An overload trip needs heat that grows with the square of the load current. This conductor makes it, between the load terminal and the flexible braid of one breaker pole. y runs from the terminal's inner end toward the contacts; heights start at the terminal's top face.
- Terminal: 18 mm wide, free for 6.5 mm back from its end.
- Bimetal: 14 mm wide, standing flat against the heater at y 5.5, with a 3 mm rivet at height -7. The same rivet holds a magnet yoke behind, its legs 21 mm apart.
- Base: seat at height -17, screw hole at y 9.5, channel 28 mm wide.
- Braid: 14 mm wide, welded on top over the last 7.5 mm, to y 24.
- Armature: rests with its face at y 15.2, 9.5 to 13 mm either side of the middle. Its lower edge is at -12, and the rest must be adjustable.
- About 10 W at 250 A continuous; up to 125 °C.
- 300,000 a year.

Ten watts at 250 A means 0.16 milliohm: 250² x 0.00016 = 10 W. Copper of this size would give less than 1 W, so the heater is nickel silver, 18 x 2.5 mm. The resistance is an estimate, to be measured on first pieces.

The strip is bent to a Z. Its top leg is brazed on the terminal, and its foot lies on the base 17 mm lower, held by an M3 screw. The upright leg between them carries the whole current through the yoke, and gives the bimetal a flat face to take heat from. One rivet joins all three.

The foot narrows to 14 mm for the braid. That is the densest section, 250 / 35 = 7.1 A/mm², and only about 3 mm of it lies bare before the braid begins.

Beside this tongue two tabs, 3.5 mm wide, turn up and overlap the armature by 3 mm. Bending them sets the magnet's gap. A progressive die makes the outline and all the bends.

The model, in OpenSCAD:

```openscad
// Heater, drawn where it lies in the breaker: the terminal's inner end is at y = -49.5, its top face at z = PAD_Z.

$fn = 96;

SEAT = 7;
PAD_Z = 24;
STRAP_W = 18;
// resistance alloy: 0.16 milliohm, 10 W at 250 A
HEATER_T = 2.5;
HEATER_R = 2;
HEATER_Y = -45.25;
HEATER_SCREW_Y = -40;
HEATER_PATH = [
    [-56, PAD_Z + HEATER_T / 2],
    [HEATER_Y, PAD_Z + HEATER_T / 2],
    [HEATER_Y, SEAT + HEATER_T / 2],
    [-25.5, SEAT + HEATER_T / 2]
];
BRAID_W = 14;
// the heater's two tabs, bent to set the armature's gap
REST_W = 3.5;
REST_Y = [-39.5, -34.3];
REST_Z = 15;
PLAY = 0.1;
PIN_D = 3;
RIVET_Z = 17;
YOKE_X = 10.5;
YOKE_T = 2.5;
MAGNET_X = YOKE_X + YOKE_T;
eps = 0.01;

function unit(v) = v / norm(v);
function left(v) = [-v[1], v[0]];

// One side of a strip, d to the left of a centre line with square bends of radius r.
function strip_side(path, r, d) =
    let (last = len(path) - 1, steps = $fn / 4)
    [
        path[0] + d * left(unit(path[1] - path[0])),
        for (i = [1 : last - 1])
            let (
                a = unit(path[i] - path[i - 1]),
                b = unit(path[i + 1] - path[i]),
                centre = path[i] + r * (b - a),
                side_r = r - cross(a, b) * d
            )
            for (k = [0 : steps])
                let (t = 90 * k / steps)
                centre + side_r * (a * sin(t) - b * cos(t)),
        path[last] + d * left(unit(path[last] - path[last - 1]))
    ];

// The edge view of a strip that is bent along a centre line, with that inside radius.
module strip(path, thickness, radius) {
    r = radius + thickness / 2;
    one = strip_side(path, r, thickness / 2);
    other = strip_side(path, r, -thickness / 2);
    polygon(concat(one, [for (i = [len(other) - 1 : -1 : 0]) other[i]]));
}

// The heater from above: beside the tongue for the braid, it is wide where the two tabs begin.
module heater_outline() {
    start = HEATER_PATH[0][0];
    root = REST_Y[1] - HEATER_R;
    tongue = HEATER_PATH[3][0];
    half = [
        [STRAP_W / 2, start],
        [STRAP_W / 2, REST_Y[0]],
        [MAGNET_X, REST_Y[0]],
        [MAGNET_X, root],
        [BRAID_W / 2, root],
        [BRAID_W / 2, tongue]
    ];
    polygon(concat(half, [for (i = [len(half) - 1 : -1 : 0]) [-half[i][0], half[i][1]]]));
}

module heater() {
    foot = SEAT + HEATER_T / 2;
    rest = REST_Y[1] + HEATER_T / 2;

    difference() {
        union() {
            intersection() {
                rotate([90, 0, 90])
                    linear_extrude(2 * (MAGNET_X + eps), center = true)
                        strip(HEATER_PATH, HEATER_T, HEATER_R);
                linear_extrude(2 * PAD_Z)
                    difference() {
                        heater_outline();
                        translate([0, HEATER_SCREW_Y]) circle(d = 3);  // M3
                    }
            }
            for (side = [-1, 1])
                translate([side * (MAGNET_X - REST_W / 2), 0, 0])
                    rotate([90, 0, 90])
                        linear_extrude(REST_W, center = true)
                            strip([[REST_Y[0] + 2, foot], [rest, foot], [rest, REST_Z]], HEATER_T, HEATER_R);
        }
        translate([0, HEATER_Y, RIVET_Z])
            rotate([90, 0, 0])
                cylinder(d = PIN_D + PLAY, h = 2 * HEATER_T, center = true);
    }
}

heater();
```
